- This pinion sits on a servomotor and drives the large gear that turns a robot arm about its base.
- Datum: the motor's mounting face, counting along the shaft. The shaft is 35 mm thick with a 10 mm key, has a shoulder at 5 mm and ends at 50 mm, with an M8 thread in its end.
- The large gear has 120 teeth of module 2 and lies from 90 to 110 mm, its axis 150 mm from the motor's. It is hardened.
- The pinion goes in with the motor through an opening that narrows from 108 to 76 mm.
- Torque 14 N m rated and 35 N m peak, at up to 4,000 rpm, both ways.
- Runs in grease. 400 needed a year.

The centre distance fixes the teeth: 150 x 2 / 2 - 120 = 30, with a tip diameter of 64 mm that passes the opening easily. The gear lies well beyond the shaft's end, so the pinion is a 106 mm long sleeve with teeth only on its last 22 mm, one more than the gear's face on each side.

At peak the tooth force is 35 / 0.03 = 1,170 N, and the root stress 1,170 / (20 x 2 x 0.36) = 81 MPa. Wear matters more at 4,000 rpm, so I use 16MnCr5, turned, broached, hobbed and case-hardened, with the 35 mm bore ground afterwards.

The hub is 52 mm thick, which leaves 5.2 mm over the keyway. At the toothed end a 44 mm counterbore, 16 mm deep, takes a washer and the head of a long M8 screw that draws the pinion against the shaft's shoulder. The wall under the teeth is still 5.5 mm there.

CAD program (FreeCAD, mm):

```python
"""Swivel pinion. Z runs away from the motor, from the shaft's shoulder, which is 5 mm beyond the motor's mounting face."""

import math
import FreeCAD as App
import Part
from FreeCAD import Vector

Z = Vector(0, 0, 1)


def polar(radius, angle):
    return radius * math.cos(math.radians(angle)), radius * math.sin(math.radians(angle))


LEAD = 0.5
SHAFT, KEY = 35, 10
MODULE, BACKLASH = 2, 0.15
PINION_TEETH = 30
CENTRE_FACE = 20
PINION_LENGTH = 106


def spun(outline):
    """Revolves (radius, height) corners about z."""
    points = [Vector(r, 0, z) for r, z in outline]
    face = Part.Face(Part.makePolygon(points + points[:1]))
    return face.revolve(Vector(0, 0, 0), Z, 360)


def keyway(width, reach, start, end):
    return Part.makeBox(reach, width, end - start, Vector(0, -width / 2, start))


def half_tooth(radius, pitch_r, module):
    """Half the angle, in degrees, that a 20 degree involute tooth takes at a radius."""
    base, involute = pitch_r * math.cos(math.radians(20)), lambda a: math.tan(a) - a
    return math.degrees((math.pi * module / 2 - BACKLASH) / 2 / pitch_r + involute(math.radians(20)) - involute(math.acos(min(base / radius, 1))))


def hobbed(blank, teeth, start, end):
    """Cuts the gaps of a spur gear; a tooth stands on +x."""
    r = MODULE * teeth / 2
    flank = [(radius, half_tooth(radius, r, MODULE)) for radius in (r - 0.9 * MODULE, r, r + 1.15 * MODULE)]
    side = [Vector(*polar(radius, angle), start) for radius, angle in flank]
    other = [Vector(*polar(radius, 360 / teeth - angle), start) for radius, angle in flank]
    root = Vector(*polar(r - 1.25 * MODULE, 180 / teeth), start)
    outline = Part.Wire([
        Part.Arc(*side).toShape(),
        Part.LineSegment(side[2], other[2]).toShape(),
        Part.Arc(*other[::-1]).toShape(),
        Part.Arc(other[0], root, side[0]).toShape(),
    ])
    gap = Part.Face(outline).extrude(Z * (end - start))
    return blank.cut([gap.rotated(Vector(0, 0, 0), Z, k * 360 / teeth) for k in range(teeth)])


def tip_d(teeth):
    return MODULE * (teeth + 2)


teeth = PINION_LENGTH - CENTRE_FACE - 2
hub_r, tip_r = 52 / 2, tip_d(PINION_TEETH) / 2
bore_r, recess_r = SHAFT / 2, 44 / 2
shoulder = PINION_LENGTH - 16

# Edges that stand out are chamfered.
outer = [
    (hub_r - LEAD, 0), (hub_r, LEAD),
    (hub_r, teeth),
    (tip_r - LEAD, teeth), (tip_r, teeth + LEAD),
    (tip_r, PINION_LENGTH - LEAD), (tip_r - LEAD, PINION_LENGTH),
]
inner = [
    (bore_r + LEAD, 0), (bore_r, LEAD),
    (bore_r, shoulder - LEAD), (bore_r + LEAD, shoulder),
    (recess_r, shoulder),
    (recess_r, PINION_LENGTH - LEAD), (recess_r + LEAD, PINION_LENGTH),
]

# The seam of the turned faces lies in a gap, so that no tooth is split.
pinion = spun(outer + inner[::-1]).rotated(Vector(0, 0, 0), Z, 180 / PINION_TEETH)
pinion = pinion.cut(keyway(KEY, bore_r + 3.3, 0, PINION_LENGTH - 15))
pinion = hobbed(pinion, PINION_TEETH, teeth, PINION_LENGTH)

result = pinion
Part.show(result)
```
